In a robot's elbow joint this part separates the greased gear from the motor and carries the front of the 30 mm motor shaft. Distances count from the gear ring's rear face toward the motor. The ring lies in a 124.02 mm housing bore and has sixteen 5.5 mm holes on a 114 mm circle, in line with M5 threads in the housing; friction there must hold 802 N m. A 6906 bearing (30 x 47 x 9) starts at 8 mm, just behind a circlip on the shaft, and pushes toward the motor with up to 510 N. A 30 x 42 x 5 lip seal goes before it. The motor's windings begin at 12 mm, outside 81 mm diameter, and its rotor at 18 mm. We build 200 joints a year.

Seal, bearing and centring must share one axis, so the part is turned from 6061 bar and then drilled.

Its 123.96 mm rim centres it in the housing. The gear ring's sixteen M5 screws pass through it as well, so one set clamps both. Friction needs 802 / 0.057 = 14.1 kN, or 5.9 kN a screw at 0.15. Under an 8.5 mm head that presses with about 180 N/mm², which 6061-T6 bears.

The rim is 6 mm thick and the web inside it 11 mm. The 5 mm screw heads therefore end level with the web, 1 mm short of the windings. A 54 mm hub rises inside the windings to 17 mm, 1 mm short of the rotor.

A 42 mm bore takes the seal and clears the circlip. The 47.02 mm bearing seat is 9 mm deep, and open toward the motor. The bearing is bonded in: 510 N over 1329 mm² is only 0.4 N/mm².

CAD program (FreeCAD, mm):

```python
"""Elbow front flange. The gear ring's rear face lies at z = 73, and the motor toward +Z."""

import math
import FreeCAD as App
import Part
from FreeCAD import Vector

SLIP = 0.04
H7 = 0.02  # the middle of a housing bore's tolerance
LEAD = 0.5  # lead-in chamfers
BEARING_CLIP_ROOM = 2

spline_screws = (5, 114, 35)  # thread, circle and length: 16 in the circular spline
spline = (124, 53, 73)  # circular spline: outside, from z, to z
bearing = (35.4, 35.9, 47, 9)  # inner ring's outside, inside of the outer ring with its shields, outside, width
seal = (42, 5)  # outside, width
motor = (126, 80, 19, 6)  # outside, bore, stack, end windings

front_bearing = spline[2] + seal[1] + 1 + BEARING_CLIP_ROOM
stack_from = front_bearing + bearing[3] + 1
front_flange_to = stack_from - motor[3] - 1
front_rim_to = front_flange_to - spline_screws[0]

CLEARANCE = {2.5: 2.9, 3: 3.4, 4: 4.5, 5: 5.5, 6: 6.6, 8: 9, 10: 11, 12: 13.5, 16: 17.5}
HEAD_D = {2.5: 4.5, 3: 5.5, 4: 7, 5: 8.5, 6: 10, 8: 13, 10: 16, 12: 18}


def section(*corners):
    """Half the section of a turned piece, through corners (diameter, z), or (diameter, z, chamfer)."""
    points = [Vector(c[0] / 2, 0, c[1]) for c in corners]
    outline = []
    for i, c in enumerate(corners):
        p = points[i]
        if len(c) == 3:
            for q in (points[i - 1], points[(i + 1) % len(points)]):
                outline.append(p + (q - p) * (c[2] / (q - p).Length))
        else:
            outline.append(p)
    return Part.Face(Part.makePolygon(outline + [outline[0]]))


def turn(*corners):
    return section(*corners).revolve(Vector(0, 0, 0), Vector(0, 0, 1), 360)


def spline_spots(z):
    circle_r = spline_screws[1] / 2
    angles = [math.radians(11.25 + 360 * k / 16) for k in range(16)]
    return [Vector(circle_r * math.cos(a), circle_r * math.sin(a), z) for a in angles]


outside, start, hub, seat, top = spline[0] - SLIP, spline[2], bearing[2] + 7, bearing[2] + H7, stack_from - 1
step = spline_screws[1] - HEAD_D[spline_screws[0]] - 2
flange = turn((seal[0], start, LEAD), (outside, start, 0.3), (outside, front_rim_to), (step, front_rim_to), (step, front_flange_to),
              (hub, front_flange_to), (hub, top, LEAD), (seat, top, LEAD), (seat, front_bearing), (seal[0], front_bearing))

hole_r = CLEARANCE[spline_screws[0]] / 2
holes = [Part.makeCylinder(hole_r, front_rim_to - start + 2, spot) for spot in spline_spots(start - 1)]
flange = flange.cut(holes)

result = flange
Part.show(result)
```
